The end cap of a robot's wrist is held by one M4 × 8 screw on its axis, of which 2.7 mm is taken up by the cap, but cables loop behind the middle, so no post can stand there. Two posts with M3 threads, cut to suit, stand 15 mm to either side of the axis instead, and this part has to give the screw its thread between them; the cap's flat inner face, 42 mm across, lands on it. Somebody may pull on the cap with 100 N, and each arm has two such caps, which makes 600 a year.

What's missing is a thread on the axis, so a small bar across the two posts is enough. It is cut by laser from 6 mm 5052-H32 sheet, then tapped and countersunk.

The M4 screw reaches 5.3 mm into the bar, so 6 mm gives it full thread and it doesn't touch the cables. The cap lands directly on the bar, so tightening the screw clamps the two together and doesn't bend the bar. Only a pull on the cap does: 100 N × 30 mm / 4 = 750 N mm on 30 mm³ beside the thread, or 25 MPa.

The M3 screws are countersunk to leave the landing face flat. Their 7 mm countersinks set the width at 9 mm and the length at 39 mm, with 1 mm of metal round them. With its 3 mm corners the bar stays within the cap's flat.

The model, in build123d:

```python
"""Cap bridge."""

import math
from dataclasses import dataclass
from build123d import *

SEAM = 0.5  # between links that turn on each other
SUNK = {3: 0.15, 4: 0.3, 5: 0.3, 8: 0.3}  # countersunk heads lie this far under the surface
POINT = 140
PITCH = {2: 0.4, 3: 0.5, 4: 0.7, 5: 0.8, 6: 1, 8: 1.25, 12: 1.75}
CLEARANCE = {2: 2.2, 3: 3.4, 4: 4.5, 5: 5.5, 6: 6.6, 8: 9, 12: 13}
PILOT_LENGTH = 5
BOSS_LENGTH = 7
BOSS_SEAT = 1.5
SHIM = 0.1  # diamond friction shim under the flexspline's boss: friction 0.4
POLE_GAP = 0.5
POLE_THICK = 1.5
BOARD_POST = 10
COLLAR_GAP = 0.5
BRAKE_SEAT = 1
BRAKE_FACE = BRAKE_SEAT - PILOT_LENGTH
CARRIER = 5
SPRING_ROOM = 1
CAP_POST_ANGLES = (0, 180)


@dataclass(frozen=True)
class Screws:
    m: int
    length: int
    count: int
    circle: float = 0
    start: float = 0


@dataclass(frozen=True)
class Size:
    name: str
    outer: float  # diameter of housing and output disc
    wall: float  # end wall
    web: float  # the link's wall that it is screwed to
    pilot: float
    mount: Screws
    mount_dowel: tuple  # diameter, length
    bearing: tuple  # crossed roller: bore, outside, width
    rows: int  # how many of them stand side by side
    pitch: float  # of ring nut and bearing flange
    nut: tuple  # outside, length, diameter of its notches
    flange: tuple  # thread, its length, length of the collar, diameter of its notches
    seal: tuple  # bore, outside, width
    shell: tuple  # bore, neck behind its flange, thickness of that flange
    pole: tuple  # the output encoder's ring: bore, outside
    gear: tuple  # ratio, outside, width
    gear_limits: tuple  # N m: mean load, repeated peak
    gear_screws: Screws
    gear_bore: float  # depth of their counterbores
    cup: float  # flexspline
    boss: tuple  # outside, bore
    boss_screws: Screws
    boss_dowel: tuple
    dowel_circle: float  # keeps that dowel's hole clear of the rear bearing's seat
    stator: tuple  # outside, bore, stack, end winding
    coils: int  # one on each tooth; the more there are, the lower their ends
    rotor: tuple | None  # where the magnets sit on a wheel: thickness of its rim with them, of its web and of its hub
    motor_base: float
    ball: tuple  # rotor bearings: name, bore, outside, width
    spring: tuple  # wave spring: bore, thickness
    key: tuple  # width, length, depth in the shaft
    clip: tuple  # DIN 471 in front of the wave generator: groove, thickness, width
    rear_clip: tuple  # and behind the rear bearing
    sleeve: tuple  # outside, bore: it passes the harness's plugs
    brake: tuple  # outside, length
    brake_screws: Screws
    post_circle: float
    board: float
    disc: float  # thickness
    hub: tuple  # the disc's pilot: diameter, height
    skirt: float  # how far the next link reaches over the disc
    radial: Screws
    pin: tuple  # clocks that link: diameter, length
    output: Screws | None
    leads: tuple  # for the motor leads: hole, width of the slot behind it, notch in the link's web
    wires: tuple  # diameters of a motor core and of a 48 V core
    plugs: tuple  # heights of the mated motor and 48 V connectors
    motor: tuple  # W, rated and peak N m, peak A
    holding: float  # the brake, N m: one and a half times what the loaded arm puts on the rotor, and under the gear's repeated peak when it slips
    torque: tuple  # rated and peak at the output, N m: the motor's through the gear, at 75 %
    speed: float
    grams: tuple  # flexspline, ring gear, wave generator, stator, rotor, main bearing, brake

    def __post_init__(self):
        shell_z = self.wall + POLE_GAP + POLE_THICK
        race_z = shell_z + self.nut[1]
        flange_z = race_z + self.rows * self.bearing[2]
        base_z = self.wall - BOSS_SEAT + BOSS_LENGTH
        stack_z = base_z + self.motor_base + 1 + self.stator[3]
        gear_z = stack_z + self.stator[2] + self.stator[3] - 1.5
        disc_z, brake_z = gear_z + self.gear[2], BRAKE_FACE - self.brake[1]
        self.__dict__.update(
            shell_z=shell_z, race_z=race_z, flange_z=flange_z, housing_end=flange_z + self.flange[1], flange_end=flange_z + self.flange[1] + COLLAR_GAP + self.flange[2],
            seat_z=self.wall - BOSS_SEAT - SHIM, base_z=base_z, motor_z=base_z + self.motor_base, stack_z=stack_z, gear_z=gear_z, wave_z=gear_z + 2, wave_end=disc_z - 2, disc_z=disc_z,
            front=disc_z + self.disc, mouth=disc_z + self.disc - self.skirt - SEAM, brake_z=brake_z, carrier_z=brake_z - CARRIER, board_z=brake_z - CARRIER - BOARD_POST,
            rollers=(self.bearing[0] + self.bearing[1]) / 2, head_circle=sum(self.pole) / 2, shaft=self.ball[1], slot_z=self.wall - 3.5,
            boss_screw_z=base_z + self.motor_base - 0.3 - self.boss_screws.length, spring_floor=disc_z + 1 + self.ball[3] + SPRING_ROOM)


SMALL = Size(
    "Small", outer=71, wall=6, web=5, pilot=44, mount=Screws(3, 10, 8, 52, 22.5), mount_dowel=(3, 8),
    bearing=(50, 66, 8), rows=1, pitch=1, nut=(59, 5, 4), flange=(68, 8, 4, 4), seal=(54, 61, 4), shell=(45.5, 50, 6), pole=(47.5, 56.5),
    gear=(100, 60, 12), gear_limits=(50, 70), gear_screws=Screws(3, 22, 8, 54), gear_bore=5, cup=43.5, boss=(35, 22), boss_screws=Screws(3, 20, 8, 29), boss_dowel=(2, 12), dowel_circle=30,
    stator=(38, 24, 22, 3), coils=12, rotor=None, motor_base=8.5, ball=("6802", 15, 24, 5), spring=(19, 0.25), key=(2, 6, 1.2), clip=(16.2, 1, 2.3), rear_clip=(14.3, 1, 2.2), sleeve=(11, 9),
    brake=(40, 12), brake_screws=Screws(3, 22, 4, 34), post_circle=30, board=62, disc=10, hub=(0, 0), skirt=9, radial=Screws(3, 8, 8, start=22.5), pin=(3, 6), output=None,
    leads=(3.5, 4, 8), wires=(1.2, 1.6), plugs=(18, 16), motor=(150, 0.38, 0.95, 7), holding=0.35, torque=(28, 70), speed=225, grams=(50, 110, 50, 120, 20, 80, 80))
BRIDGE = (39, 9, 6)


def half_section(points):
    """A face in the XZ plane through (diameter, z) points. A third number breaks that corner: a chamfer if positive, a radius if negative.
    A lone number between two points joins them by an arc of that radius."""
    corners = [(Vector(p[0] / 2, p[1]), p[2] if len(p) > 2 else 0, points[k - 1]) for k, p in enumerate(points) if isinstance(p, tuple)]
    edges, stops = [], []
    for k, (here, size, _) in enumerate(corners):
        back, on = (corners[k - 1][0] - here).normalized(), (corners[(k + 1) % len(corners)][0] - here).normalized()
        half = math.radians(back.get_angle(on)) / 2
        leg = size if size >= 0 else -size / math.tan(half)
        stops.append((here + back * leg, here + on * leg, here + (back + on).normalized() * -size * (1 / math.sin(half) - 1) if size < 0 else None))
    for k, (start, end, bulge) in enumerate(stops):
        last, radius = stops[k - 1][1], corners[k][2]
        if not isinstance(radius, tuple):
            chord = start - last
            sag = radius - math.copysign(math.sqrt(radius ** 2 - chord.length ** 2 / 4), radius)
            edges.append(Edge.make_three_point_arc(last, (last + start) / 2 + Vector(chord.Y, -chord.X).normalized() * sag, start))
        elif (start - last).length > 1e-6:
            edges.append(Edge.make_line(last, start))
        if corners[k][1]:
            edges.append(Edge.make_three_point_arc(start, bulge, end) if bulge else Edge.make_line(start, end))
    return Plane.XZ * Face(Wire(edges))


def spun(section, place=Location()):
    return Solid.revolve(section, 360, Axis.Z).moved(place)


def at_angles(circle, angles, z, facing=Location()):
    return [Rot(0, 0, a) * Pos(circle / 2, 0, z) * facing for a in angles]


@dataclass
class Holes:
    """Like holes; each place has its +Z out of the face."""
    places: list
    d: float
    depth: float
    blind: bool = False
    pitch: float = 0  # tapped
    ream: bool = False
    counterbore: tuple = ()  # diameter, depth
    countersink: float = 0
    notch: bool = False  # it breaks out at an edge, and is plunged with an end mill
    point: float = POINT

    @property
    def drill(self):
        return self.d - self.pitch if self.pitch else self.d - 0.2 * self.ream

    @property
    def drilled(self):
        return self.depth + (2.5 * self.pitch + 0.8 * self.ream) * self.blind

    def section(self):
        mouth = [(self.d, 0.5)]
        if self.counterbore:
            mouth = [(self.counterbore[0], 2), (self.counterbore[0], -self.counterbore[1]), (self.d, -self.counterbore[1])]
        if self.countersink:
            mouth = [(self.countersink + 1, 0.5), (self.d, (self.d - self.countersink) / 2)]
        floor = [(self.drill, -self.depth), (self.drill, -self.drilled)] if self.drilled > self.depth else []
        point = self.drill / 2 / math.tan(math.radians(self.point / 2)) * (self.blind and not self.notch)
        return half_section([(0, mouth[0][1]), *mouth, (self.d, -self.depth), *floor, (0, -self.drilled - point)])


def tapped(places, m, depth, blind=False, pitch=0):
    return Holes(places, m, depth, blind, pitch or PITCH[m])


def countersunk(places, m, depth):
    return Holes(places, CLEARANCE[m], depth, countersink=2.24 * m + 2 * SUNK[m])


def drill(patterns):
    """Cuts the holes from the part being built."""
    add([spun(holes.section(), place) for holes in patterns for place in holes.places], mode=Mode.SUBTRACT)


def cap_bridge_holes():
    return [countersunk(at_angles(SMALL.post_circle, CAP_POST_ANGLES, BRIDGE[2]), 3, BRIDGE[2]), tapped([Pos(0, 0, BRIDGE[2])], 4, BRIDGE[2])]


with BuildPart() as bridge:
    with BuildSketch():
        RectangleRounded(*BRIDGE[:2], 3)
    extrude(amount=BRIDGE[2])
    drill(cap_bridge_holes())

result = bridge.part
```
